- Holds the fan behind a module's faceplate and passes the handle's pull, 100 N, to the case.
- Datum: case's left outer side and underside (x, z); depth from the faceplate's back.
- Case sides: inner faces at x 0.91 and 113.09. Above z 27.4 they step in by 0.95 from depth 13.5 on. M3 screws enter through them at depth 7, z 8.7 and 31.7.
- Floor and roof: inner faces at z 0.91 and 40.09, both open from x 38 to 79.
- Fan: 40 square, 38 bore, centre (58.5, 20.5), holes on a 32 square. Its 4 mm screws have 5.8 heads of 90°. The upper right one comes through the faceplate; the others must end flush under it.
- Handle screws M3 at (22, 35.5) and (104, 35.5); faceplate studs M3 at (33, 7) and (104, 7), with weld flanges 4 across and 0.8 high.
- Lamp clips, 7.3 across, at x 12, z 11.3, 20.5 and 29.7; their board's clinch standoffs, 5.4 holes, at (23, 13) and (23, 28).
- 20,000 a year.

The pull has to turn from the front into the case's sides, so this is a shallow channel: a flat web with a tab folded back at each end. It is stamped from 1.52 mm galvanised steel. Each tab has 0.1 mm of play to the case and two tapped collars, which give the side screws 2.8 mm of thread.

The web is 38.8 mm high to fit between floor and roof, and grows to 40 mm at the fan, where both are open. The air hole is 36.5 mm rather than the fan's 38 mm. That leaves 1.5 mm of steel beside the countersinks, where 38 mm would leave 0.7 mm.

One slot, 8 mm wide, clears all three lamp clips. It is also a weak place: a pull at the handle's left end bends the strips above and below it at about 200 MPa, which needs a test. The 1.75 mm left above and below the air hole relies on the fan's frame.

The model, in CadQuery:

```python
"""Front wall. x and z start at the brief's datum; y starts at the faceplate's front, 1.52 mm before its back."""

import cadquery as cq


def about(middle, width):
    return middle - width / 2, middle + width / 2


WIDTH = 114
HEIGHT = 41
MID = WIDTH / 2
T = 0.91  # the case's sheet
SIDE_SCREW_Y, SIDE_SCREW_Z = 8.5, (8.7, 31.7)  # the right side mirrors the left
M3 = 3  # flush screws in tapped collars
FACE_T = 1.52
FACE_W = 126
WALL_T, WALL_COLLAR_H = 1.52, 1.3  # this wall takes the handle's load to the case
FAN_SIZE = 40
FAN_PITCH = 32
FAN_CLEAR_D = 4.4
FAN_HEAD_D = 5.8
FAN_CONE = 90
FAN_X, FAN_Y, FAN_Z = 58.5, FACE_T + WALL_T, HEIGHT / 2
FAN_SCREWS = [(FAN_X + i * FAN_PITCH / 2, FAN_Z + k * FAN_PITCH / 2) for i in (1, -1) for k in (1, -1)]
LAMP_X = 12
LAMP_PITCH = 9.2
HANDLE_SPAN = 82
HANDLE_Z = 35.5
HANDLE_FEET = [(FACE_W / 2 + i * HANDLE_SPAN / 2, HANDLE_Z) for i in (-1, 1)]
CLEAR_D = 3.4
STUDS = [(33, 7), (104, 7)]
STUD_HOLE = 4.4
WALL_TAB_Y, WALL_TAB_Z, WALL_STEP, THROAT_D, BEZEL_ROOM = 14, (3, 38), 5, 36.5, 8
TAB_INSET, WALL_Z = T + 0.1, about(HEIGHT / 2, HEIGHT - 2 * T - 0.4)  # both ends have play in the case
STANDOFF_HOLE = 5.4
LAMP_BOARD_SCREWS = [(23, z) for z in about(HEIGHT / 2, 15)]


def span(x, y, z):
    """A block between two limits on each axis."""
    return cq.Workplane("XY", origin=(x[0], y[0], z[0])).box(
        x[1] - x[0], y[1] - y[0], z[1] - z[0], centered=False
    )


# the channel, bent at an inside radius of one thickness
inner_x = TAB_INSET + WALL_T
inside = (
    span((inner_x, WIDTH - inner_x), (FAN_Y, WALL_TAB_Y + 1), WALL_TAB_Z)
    .edges("|Z and <Y")
    .fillet(WALL_T)
)
wall = (
    span((TAB_INSET, WIDTH - TAB_INSET), (FACE_T, WALL_TAB_Y), WALL_TAB_Z)
    .edges("|Z and <Y")
    .fillet(2 * WALL_T)
    .cut(inside)
    .union(span((WALL_STEP, WIDTH - WALL_STEP), (FACE_T, FAN_Y), WALL_Z))
    .union(span(about(FAN_X, FAN_SIZE), (FACE_T, FAN_Y), about(FAN_Z, FAN_SIZE)))
)

# openings and screw holes, from the front
front = cq.Workplane("XZ", origin=(0, FACE_T, 0))
wall = (
    wall.copyWorkplane(front)
    .pushPoints([(FAN_X, FAN_Z)])
    .hole(THROAT_D)
    .copyWorkplane(front)
    .pushPoints([(LAMP_X, HEIGHT / 2)])
    .slot2D(2 * LAMP_PITCH + BEZEL_ROOM, BEZEL_ROOM, 90)
    .cutBlind(-WALL_T)
    .copyWorkplane(front)
    .pushPoints(HANDLE_FEET)
    .hole(CLEAR_D)
    .copyWorkplane(front)
    .pushPoints(FAN_SCREWS[:1])
    .hole(FAN_CLEAR_D)
    .copyWorkplane(front)
    .pushPoints(STUDS)
    .hole(STUD_HOLE)
    .copyWorkplane(front)
    .pushPoints(LAMP_BOARD_SCREWS)
    .hole(STANDOFF_HOLE)
    .copyWorkplane(front)
    .pushPoints(FAN_SCREWS[1:])
    .cskHole(FAN_CLEAR_D, FAN_HEAD_D, FAN_CONE)
)

# tapped collars on both sides
side_screws = [(SIDE_SCREW_Y, z) for z in SIDE_SCREW_Z]
collars = (
    cq.Workplane("YZ", origin=(TAB_INSET, 0, 0))
    .pushPoints(side_screws)
    .circle((M3 + WALL_T) / 2)
    .extrude(WALL_T + WALL_COLLAR_H)
)
threads = cq.Workplane("YZ").pushPoints(side_screws).circle(M3 / 2).extrude(WIDTH)
wall = wall.union(collars).union(collars.mirror("YZ", (MID, 0, 0))).cut(threads)

result = wall
```
